Each of two tall coil springs that balance a microscope's stage needs a post to stand on and keep it straight. Heights are from the floor of the base.

- The floor has an M6 x 1 thread, 12 mm deep.
- The spring is 18.8 mm inside and pushes down with up to 61 N. It rests on a bought round nut, M17 x 1 and 5 mm high, whose top is normally at 20. The nut must travel about 14 mm either way to trim the force.
- A cup in the spring's upper end comes down to 98 at the lowest stage position.
- A bought shoulder screw (shoulder 6 x 50, thread M5 x 9.5) holds the cup while spring, nut and cup are handled as one unit. The underside of its head must be at 141. It then carries about 52 N.

Indoor use, hand adjustment; 200 a year.

The screw's head at 141 less its 50 mm shoulder puts the top of the post at 91. That leaves 7 mm under the cup at its lowest.

The post is 17 mm thick, the nut's own thread size, so drawn aluminium bar needs no turning along most of its length. It leaves 0.9 mm all round inside the spring. Stress doesn't matter: 61 N on the thread's core, about 15.8 mm across, is 0.3 MPa.

The M17 x 1 thread runs from the floor to a groove that ends at 36. The nut's top can therefore go from 5 to about 34, which covers the trim both ways.

Below, an M6 stud 10 mm long screws into the base until the 17 mm shoulder sits on the floor. The spring presses that shoulder down, so the stud carries none of its force. But it must keep the post from turning with the nut: at a friction of 0.15 the nut drags the post round with about 0.10 Nm, and the shoulder resists with only 0.06 Nm. The post has nothing to grip it by. The shoulder screw's socket can tighten the stud, but when it is turned back the M5 thread may give first, and the spring then flies out with 52 N. So the screw is set in the post with high-strength locking adhesive, which must cure before the unit goes into the base. The stud is then tightened to 1 Nm, and undone, through that socket. At the same friction it comes loose at about 0.8 Nm, well above the nut's 0.10, while the adhesive, at 10 MPa on 7 mm of M5 thread, holds about 2.2 Nm. A hand key can turn harder than that, so a stud that sticks must not be forced beyond 1.5 Nm, or the screw may give first and free the spring. For the same reason the screw stays in, and a worn unit is replaced whole. On top, an M5 hole 11 mm deep takes the screw. The last 3 mm taper to 14 mm, to lead the spring on.

The part in CadQuery (millimetres):

```python
"""Spring guide."""

import cadquery as cq

GUIDE_D, GUIDE_H, GUIDE_STUD, GUIDE_PITCH, GUIDE_THREAD_L = 17, 91, (6, 10), 1, 36
CUP_BOLT_THREAD = (5, 9.5)  # set with high-strength locking adhesive; once it has cured, the stud is tightened to 1 Nm through the bolt's socket
PITCH = {2: 0.4, 2.5: 0.45, 3: 0.5, 4: 0.7, 5: 0.8, 6: 1, 8: 1.25}


def relief_of(d, pitch):
    """Width and diameter of the groove in which an outside thread ends."""
    return round(max(1.2, 1.5 * pitch), 1), round(d - 1.4 * pitch, 1)


def make_spring_guide():
    """Nut, spring and cup are caged on it in a tube on the bench, and go into the base as one"""
    (d, length), (bolt, depth) = GUIDE_STUD, CUP_BOLT_THREAD
    stud_relief, stud_root = relief_of(d, PITCH[d])
    guide_relief, guide_root = relief_of(GUIDE_D, GUIDE_PITCH)
    profile = [
        (0, -length),
        (d / 2, -length),
        (d / 2, -stud_relief),
        (stud_root / 2, -stud_relief),
        (stud_root / 2, 0),
        (GUIDE_D / 2, 0),
        (GUIDE_D / 2, GUIDE_THREAD_L - guide_relief),
        (guide_root / 2, GUIDE_THREAD_L - guide_relief),
        (guide_root / 2, GUIDE_THREAD_L),
        (GUIDE_D / 2, GUIDE_THREAD_L),
        (GUIDE_D / 2, GUIDE_H - 3),
        ((GUIDE_D - 3) / 2, GUIDE_H),
        (0, GUIDE_H),
    ]
    return (
        cq.Workplane("XZ")
        .polyline(profile)
        .close()
        .revolve(360, (0, 0, 0), (0, 1, 0))
        .faces(">Z")
        .workplane(origin=(0, 0, GUIDE_H))
        .hole(bolt, depth + 1.5)
    )


result = make_spring_guide()
```
